We need the pipe that takes hot R134a from a chiller's compressor to a four-way fitting. The compressor rocks on rubber mounts, so allow for 1 mm of movement; the fitting stays still. Design for 25 bar and about 80 °C.

Origin: mouth of the compressor's stub, in mm, x right, y back, z up. The stub faces left, with a socket of 6.45 bore, 12 deep. The fitting's mouth is at (-24, 37, 95) and faces forward, 6.45 bore, 7 deep. Both joints are brazed.

The free space runs from x -36 to 0, y -76 to 108 and z -80 to 138. Besides the fitting, whose other pipes leave up and back, two things stand in it:
- a pressure switch, 22 across, hanging from the fitting at (-24, 49) down to z 27
- a charging valve, 13 across, at y 20, z 60, reaching left to x -34

Yearly quantity: 1,500.

A short pipe between a rocking compressor and a fixed fitting would be stiff, and would work its brazed joints. So the line takes a detour. It leaves to the left, runs back, drops, comes forward under the charging valve, rises in front of it and returns to the fitting. That makes 543 mm of tube where about 160 would reach. The estimate is under 30 MPa for each millimetre of movement, still to be tested.

After the first bend the whole loop lies in one upright plane, 24 mm left of the stub's mouth. It passes round the valve and the switch.

The tube is copper, 6.35 × 0.75 mm, which bends cold and brazes well. At 25 bar its wall sees 2.5 × 4.85 / 1.5 = 8 MPa. A CNC bender makes five right-angle bends at 12.7 mm, two diameters. Both ends are straight: 7 mm enters each socket, and at least 11 mm stays outside before the first bend.

The part in FreeCAD (millimetres):

```python
"""Discharge line, in the chiller's coordinates: the mouth of the compressor's stub is at (-102, 123, 130), and the axes point as in the brief."""

from math import cos, tan

import FreeCAD as App
import Part
from FreeCAD import Vector

X = Vector(1, 0, 0)
Y = Vector(0, 1, 0)
LINE = 6.35
WALL = 0.75
TUBE_PITCH = 25.4
SPIGOT = 7
LINE_X = -126
LINE_R = TUBE_PITCH / 2
DISCHARGE = Vector(-102, 123, 130)
DISCHARGE_LOOP_Y = (218, 76)
LOOP_FLOOR = 72
TEE_AT = Vector(LINE_X, 172, 225)
TEE_ARM = 12
DISCHARGE_RUN = [
    DISCHARGE + X * SPIGOT,
    Vector(LINE_X, DISCHARGE.y, DISCHARGE.z),
    *(Vector(LINE_X, DISCHARGE_LOOP_Y[0], z) for z in (DISCHARGE.z, LOOP_FLOOR)),
    *(Vector(LINE_X, DISCHARGE_LOOP_Y[1], z) for z in (LOOP_FLOOR, TEE_AT.z)),
    TEE_AT - Y * (TEE_ARM - SPIGOT),
]
run = DISCHARGE_RUN
d = LINE
wall = WALL
radius = LINE_R

edges = []
end = run[0]
for before, corner, after in zip(run, run[1:], run[2:]):
    into, out = (corner - before).normalize(), (after - corner).normalize()
    half = into.getAngle(out) / 2
    setback = radius * tan(half)
    start = corner - into * setback
    middle = corner + (out - into).normalize() * (radius / cos(half) - radius)
    edges.append(Part.LineSegment(end, start).toShape())
    end = corner + out * setback
    edges.append(Part.Arc(start, middle, end).toShape())
edges.append(Part.LineSegment(end, run[-1]).toShape())
path = Part.Wire(edges)


def rod(r):
    profile = Part.Wire([Part.makeCircle(r, run[0], run[1] - run[0])])
    return path.makePipeShell([profile], True, False)


result = rod(d / 2).cut(rod(d / 2 - wall))
Part.show(result)
```
